- A black button nose for a toy dog's white face, the first thing a child grabs.
- It sits on the upper front of the muzzle, a convex surface whose section there is a rounded oval about 51 mm wide and 31 mm high. The surface itself is given.
- The face has two windows through its 1.5 mm ABS wall, each 1.8 mm wide and 4.6 mm high, 16 mm apart, centred on the nose's axis and running parallel to it.
- Room: 45 mm wide and 30 mm high, so that eyes and mouth stay free.
- It must stay on under a 90 N pull, and show no gap round its edge.

The two windows suggest flat pegs, cemented in. Mine are 1.7 x 4.5 mm, with 0.1 mm of play for the cement. A 90 N pull puts 90 / (2 x 1.7 x 4.5) = 5.9 MPa into them. The bond itself must be tested. Two pegs also keep the nose from turning.

Its back is cut to the muzzle's own surface with 0.1 mm of clearance, so the edge follows the face closely all round. At 40 by 25 mm it stays within the room, and its crown stands about 8 mm proud.

ABS suits the job because solvent cement joins it to a face of ABS. It is a shell of 1.5 mm, since a solid lump would sink on the side that shows. Inside, a short rib stands behind each peg and carries the pull into the front wall. Where these ribs meet that 1.5 mm wall they are as thick as the pegs, 1.7 mm; at 2.4 mm they would themselves leave two plain sinks on the front. Thinner than the pegs they can't be, or the pegs would lock the nose on the mould's core. They are still thicker than the wall and leave faint sinks, so the front has a matt grain to hide them. Shell, ribs and pegs all draw along the nose's axis.

The model, in build123d:

```python
"""Nose. z runs out along its axis, which rises 36 degrees above level, and y runs up the muzzle; z = 0 lies about 5 mm under the muzzle's surface."""

import math
from functools import cache
from build123d import *

WALL = 1.5
RIB_DRAFT = 0.6
CEMENT = 0.1  # play of a peg that is cemented in
NECK_LEAN = 25
FACE_ROWS = ((0, 41.5, -46, 44, 0, 2.3, 2.3), (10, 41.2, -45.6, 43.6, 0, 2.3, 2.3), (20, 40.3, -44, 41.6, 0, 2.3, 2.3), (28, 39, -40, 38.8, -1, 2.3, 2.4),
             (35, 37, -34.5, 34.2, -2, 2.4, 2.6), (41, 34.5, -29, 27.5, -4, 2.5, 2.6), (46, 32.5, -26, 20.5, -5, 2.6, 2.3), (50, 31, -24.5, 16.8, -6, 2.7, 2.1),
             (56, 29, -22.3, 14.6, -6, 2.7, 2.1), (63, 25.5, -18.3, 12.3, -5, 2.6, 2.1), (69, 19, -12.5, 8, -3, 2.4, 2.1), (72, 10, -7.2, 2.8, -2, 2.1, 2),
             (73, 3.5, -4, -0.4, -2, 2, 2))
NOSE_AT, NOSE_LEAN = (-58, -18.5), 36
NOSE_ROWS = ((-9, 20.5, -13, 13, 0, 2.1, 2.1), (0, 20, -12.6, 12.6, 0, 2.1, 2.1), (5, 18.5, -11.6, 11.6, 0, 2.1, 2.1), (10, 13.8, -8.8, 8.8, 0, 2, 2),
             (12.7, 7.5, -4.8, 4.8, 0, 2, 2), (13.5, 3, -2, 2, 0, 2, 2))
NOSE_PEGS = [(-8, 0), (8, 0)]
NOSE_TAB = (1.8, 4.6)


def polar(radius, angle, centre=(0, 0)):
    return centre[0] + radius * math.cos(math.radians(angle)), centre[1] + radius * math.sin(math.radians(angle))


def slope(angle):
    return math.tan(math.radians(angle))


def brick(x0, x1, y0, y1, z0, z1):
    return Solid.make_box(abs(x1 - x0), abs(y1 - y0), abs(z1 - z0), Plane((min(x0, x1), min(y0, y1), min(z0, z1))))


def rib(x0, x1, y0, y1, tip, root, draft=RIB_DRAFT):
    """A rib, or the blade that forms a pocket, along z: the rectangle is its tip, and it grows to its root."""
    (x0, x1), (y0, y1) = sorted((x0, x1)), sorted((y0, y1))
    rims = [Wire.make_polygon([(x0 - g, y0 - g, z), (x1 + g, y0 - g, z), (x1 + g, y1 + g, z), (x0 - g, y1 + g, z)]) for g, z in ((0, tip), (abs(root - tip) * slope(draft), root))]
    sides = [Face(Wire.make_polygon([a.position_at(0), a.position_at(1), b.position_at(1), b.position_at(0)])) for a, b in zip(rims[0].edges(), rims[1].edges())]
    return Solid(Shell([*sides, *map(Face, rims)])).fix()


def faired(rows, count):
    """Rows at even steps, on curves that pass through the given ones and never overshoot them."""
    steps = [math.hypot(b[0] - a[0], max(abs(v - u) for u, v in zip(a[1:4], b[1:4]))) for a, b in zip(rows, rows[1:])]
    rates = [[(v - u) / h for u, v in zip(a, b)] for a, b, h in zip(rows, rows[1:], steps)]
    slopes = [rates[0], *([2 * p * q / (p + q) if p * q > 0 else 0 for p, q in zip(a, b)] for a, b in zip(rates, rates[1:])), rates[-1]]
    out = []
    for i in range(count):
        s, k = i * sum(steps) / (count - 1), 0
        while k < len(steps) - 1 and s > steps[k]:
            s, k = s - steps[k], k + 1
        t, h = s / steps[k], steps[k]
        out.append([(1 + 2 * t) * (1 - t) ** 2 * a + t * (1 - t) ** 2 * h * p + t * t * (3 - 2 * t) * b + t * t * (t - 1) * h * q for a, b, p, q in zip(rows[k], rows[k + 1], slopes[k], slopes[k + 1])])
    return out


def on_row(row, angle):
    """The point of a dome's section in that direction from its middle."""
    z, half, y0, y1, mid, n0, n1 = row
    c, s = polar(1, angle)
    depth, n = (y1 - mid, n1) if s > 0 else (mid - y0, n0)
    full = (abs(c) ** n + abs(s) ** n) ** (-1 / n)
    return Vector(half * c * full, mid + depth * s * full, z)


@cache
def dome(rows, inset=0.0, count=16, around=28):
    """A smooth solid lofted up z through rows (z, half width, y0, y1, y of the widest line, fullness at y0 and at y1: 2 is an ellipse); inset gives the room inside a wall."""
    grid = [[on_row(row, 90 + 360 * k / around) for k in range(around)] for row in faired(rows, count)]
    wires = []
    for i, ring in enumerate(grid):
        below, above = grid[max(i - 1, 0)], grid[min(i + 1, count - 1)]
        points = [p - (ring[(k + 1) % around] - ring[k - 1]).cross(above[k] - below[k]).normalized() * inset for k, p in enumerate(ring)]
        if i in (0, count - 1):
            points = [Vector(p.X, p.Y, ring[0].Z - (inset if i else 0)) for p in points]
        wires.append(Wire([Edge.make_spline(points, periodic=True, parameters=list(range(around + 1)))]))
    return Solid.make_loft(wires)


def cut(*shapes):
    add(list(shapes), mode=Mode.SUBTRACT)


def tab(at, size, z0, z1, play=0.0):
    """A flat peg, or its window. In a wall that leans, cavity and core meet in such a window, and it needs no slide."""
    (x, y), (w, l) = at, ((s - play) / 2 for s in size)
    return brick(x - w, x + w, y - l, y + l, z0, z1)


UPRIGHT = Rot(-NECK_LEAN - 90, 0, 0)  # a level frame within the face's: y runs back and z up
NOSE = UPRIGHT * Pos(0, *NOSE_AT) * Rot(90 - NOSE_LEAN, 0, 0)


def seat_on_face(frame):
    return frame.inverse() * dome(FACE_ROWS, -0.1, 22) & brick(-27, 27, -16, 16, -15, 15)


with BuildPart() as nose:
    add(dome(NOSE_ROWS, 0, 12, 20))
    cut(dome(NOSE_ROWS, WALL, 12, 20).cut(*(rib(x - 0.76, x + 0.76, y - 3, y + 3, 0, 20) for x, y in NOSE_PEGS)))  # as thick as the pegs at the front wall, whose matt grain hides the sinks
    cut(seat_on_face(NOSE))
    add([tab(at, NOSE_TAB, 2, 9, CEMENT) for at in NOSE_PEGS])

result = nose.part
```
